Design the fixed side rail of a scissor lift that lies in the fork of a pallet truck; each fork has one on the left and one on the right, 1,200 a year in all. Positions are back from the fork's heel and up from the floor. The rail stands on a tray floor at 19.8 mm, and the lowered cover's track lands on it at 61.5 mm. It holds a 16 mm pin at 298 mm and a 22 mm shaft at 720 mm, both 34 mm high. They take up to 4.5 kN each along the fork. Two 22 mm rollers, 9.2 mm long up to their flange, run at the same height from 431.5 to 388.3 mm and from 853.5 to 810.3 mm, pressing down with up to 1.4 kN. The head end of their travel must be the lift's upper stop. A thrust housing lies against the inner face from 230 to 310 mm.

The rail closes the force loop between thrust housing and scissor pivots, so it is a single S355 bar, 650 x 41.7 x 9 mm. It is laser-cut, then faced, with slots and seats finished in one set-up. Beside a roller slot 19.5 x 9 mm of section remains. The far pivot's 4.5 kN gives 26 MPa of direct stress there. It acts 14 mm below the centroid of that section, so without help from the tray bending adds up to 66 MPa at the lower edge. The sum of 92 MPa is about a quarter of the steel's 355 MPa yield strength.

Each slot is 22.2 mm wide and ends exactly where the roller arrives at full lift, with about 1 mm to spare at the other end. Only 3.1 mm of steel lies under the slots, so the tray floor has to back it. That is why an M6 screw from below stands at each end of both slots.

A 12 mm dowel and two M6 screws tie the rail to the housing. The screw holes are countersunk on both faces, so one piece serves left and right. The seats have their 0.5 mm lead-in on both faces too. The 22 mm shaft is pressed in from the inner face, where the left rail would have none if only one face were chamfered. The top edge is left plain for the cover's track to land on.

The part in CadQuery (millimetres):

```python
"""Spine."""

import math
import cadquery as cq

T_FORK = 4.76
LEAD_IN = 0.5
PITCH = {3: 0.5, 4: 0.7, 5: 0.8, 6: 1, 8: 1.25, 10: 1.5}
CLEAR = {3: 3.4, 4: 4.5, 5: 5.5, 6: 6.6, 8: 9}
EDGE_THREAD = 13
SINK = 2.24  # ISO 10642 head, in thread diameters
SIDES = (-1, 1)  # right, left
GROUND = 15
FLOOR_Z = GROUND + T_FORK
STROKE = 65
ARM_L = 140
PIN_Z = 34
TOP_PIN_Z = 76
PIVOT_X = (-298, -720)  # the fixed pivots of the two scissors
SPAN = math.sqrt(ARM_L**2 - (TOP_PIN_Z - PIN_Z) ** 2)
TRAVEL = SPAN - math.sqrt(ARM_L**2 - (TOP_PIN_Z - PIN_Z + STROKE) ** 2)
SLIDER_X = [x - SPAN for x in PIVOT_X]
PIN_D = 16
SHAFT_D = 22
BAR_T = 9
ROLLER_SLOT = 22.2
HOUSING_X = -230
DOWEL_D = 12
HOUSING_DOWEL, HOUSING_SCREWS = (-258, 46), [(-278, 52), (-278, 30)]
SPINE_END, SPINE_TOP, SPINE_SCREW_X = -880, 61.5, (-244, -366, -455, -788, -873)  # a screw at each end of a roller track, so that the tray backs it


def side_face(s):
    """The bar's face on side s, looking outward; its local y is -s * z."""
    return cq.Workplane(cq.Plane((0, s * BAR_T / 2, 0), (1, 0, 0), (0, s, 0)))


def core(m):
    return round(m - PITCH[m] + 0.001, 1)


ROLLER_SLOTS = [(x + TRAVEL / 2 - 0.6, TRAVEL + 1) for x in SLIDER_X]  # middle and length; the end toward the head is the upper stop
SPINE_SEATS = [(PIN_D, (PIVOT_X[0], PIN_Z)), (SHAFT_D, (PIVOT_X[1], PIN_Z)), (DOWEL_D, HOUSING_DOWEL)]

spine = (
    cq.Workplane("XZ")
    .center((HOUSING_X + SPINE_END) / 2, (FLOOR_Z + SPINE_TOP) / 2)
    .rect(HOUSING_X - SPINE_END, SPINE_TOP - FLOOR_Z)
    .extrude(BAR_T / 2, both=True)
    .edges("|Y")
    .fillet(2)
)
for x, length in ROLLER_SLOTS:
    slot = (
        cq.Workplane("XZ")
        .pushPoints([(x, PIN_Z)])
        .slot2D(length + ROLLER_SLOT, ROLLER_SLOT)
        .extrude(BAR_T, both=True)
    )
    spine = spine.cut(slot)

for s in SIDES:
    for d, (x, z) in SPINE_SEATS:  # a lead-in on both faces: the shaft is pressed in from the inner one, left and right
        spine = (
            spine.copyWorkplane(side_face(s))
            .pushPoints([(x, -s * z)])
            .cskHole(d, d + 2 * LEAD_IN, 90)
        )
    spine = (  # sunk on both faces: one piece serves left and right
        spine.copyWorkplane(side_face(s))
        .pushPoints([(x, -s * z) for x, z in HOUSING_SCREWS])
        .cskHole(CLEAR[6], SINK * 6, 90)
    )

# blind threads in the lower edge, drilled three pitches deeper
spine = (
    spine.copyWorkplane(cq.Workplane(cq.Plane((0, 0, FLOOR_Z), (1, 0, 0), (0, 0, -1))))
    .pushPoints([(x, 0) for x in SPINE_SCREW_X])
    .cboreHole(core(6), 6, EDGE_THREAD, EDGE_THREAD + 3 * PITCH[6])
)

result = spine
```
